- Carries a slanted thruster's cradle from the side of a vehicle's frame.
- Datum: the centre of the cradle's back, which is upright. The back is a steel channel 76 × 34 mm whose long side slopes at 45°; only the middle 26 mm of its width is flat. A 6 mm hole goes through it at the datum.
- The frame tube is 25 mm in diameter, level, and at the height of the datum. Its near side is 52 mm from the datum, measured square to the tube. In plan the tube runs at 45° to the cradle's back.
- The thruster's axis lies 37 mm beyond the datum, on the side away from the tube, and slopes 45° down.
- Thrust: 100 N along that axis, either way.
- Two places are left-handed and two right-handed.
- Sea water.
- Yearly need: 80.

Cradle and tube are both stainless, so a flat 316 plate welded between them is the shortest path. It lies level, 5 mm thick, and is about 74 mm long on its centre line.

The end at the tube is cut at 45°, which gives a 68 mm edge along it for the weld. The end at the cradle is 36 mm wide. A level line across the sloping channel stays on the flat for 26 / cos 45° = 37 mm. The plate is 5 mm thick, though, so two opposite corners lie (18 + 2.5) × cos 45° = 14.5 mm from the channel's middle, which is 1.5 mm onto the bends. The channel falls away by 0.3 mm there, and the weld fills that. The hole at the datum takes about 3 mm out of the weld above the plate and below it, which matters little: at this end the plate bends with only 71 N × 37 mm = 2.6 N m.

The thrust has a vertical part of 71 N. Where the slanted end begins, the plate is 45 mm wide and the lever is 87 mm, so it bends with 6.1 N m and bears 33 N/mm². The outline is laser-cut, and the same piece turned over serves the other hand.

CAD program (FreeCAD, mm):

```python
"""Thruster arm. From an upper cradle's back to the side of the hoop."""

import math
import FreeCAD as App
import Part
from FreeCAD import Vector

TUBE_D = 25
TUBE_R = TUBE_D / 2
HOOP_Y = 305
HIGH_Z = 434
ARM_T = 5
CRADLE_W = 34
CRADLE_H = 12
CRADLE_T = 2
LINER_T = 1
DECK_Z = 549
TUNNEL_X = 157
TUNNEL_Y = 133
TUNNEL_LEAN = 45
BODY_D = 56


def sin(degrees):
    return math.sin(math.radians(degrees))


def cos(degrees):
    return math.cos(math.radians(degrees))


def lined(diameter):
    return diameter + 2 * LINER_T


def seat(diameter):
    """From the axis of a cylinder that lies in a cradle to the cradle's back."""
    return CRADLE_H + math.sqrt((diameter / 2) ** 2 - (CRADLE_W / 2 - CRADLE_T) ** 2)


def tunnel_axis(sx, sy):
    return Vector(sx * sin(TUNNEL_LEAN) * cos(45), sy * sin(TUNNEL_LEAN) * sin(45), -cos(TUNNEL_LEAN))


axis, across = tunnel_axis(1, 1), Vector(-cos(45), sin(45), 0)
mount = Vector(TUNNEL_X, TUNNEL_Y, DECK_Z) + axis * ((DECK_Z - HIGH_Z) / cos(TUNNEL_LEAN))
ARM_ROOT = mount + across * seat(lined(BODY_D))
ARM_L = (HOOP_Y - TUBE_R - ARM_ROOT.y) / sin(45)

points = [(0, -18), (ARM_L - 24, -24), (ARM_L + 24, 24), (0, 18)]
outline = Part.makePolygon([Vector(x, y, -ARM_T / 2) for x, y in points + points[:1]])
arm = Part.Face(outline).extrude(Vector(0, 0, ARM_T))

result = arm
Part.show(result)
```
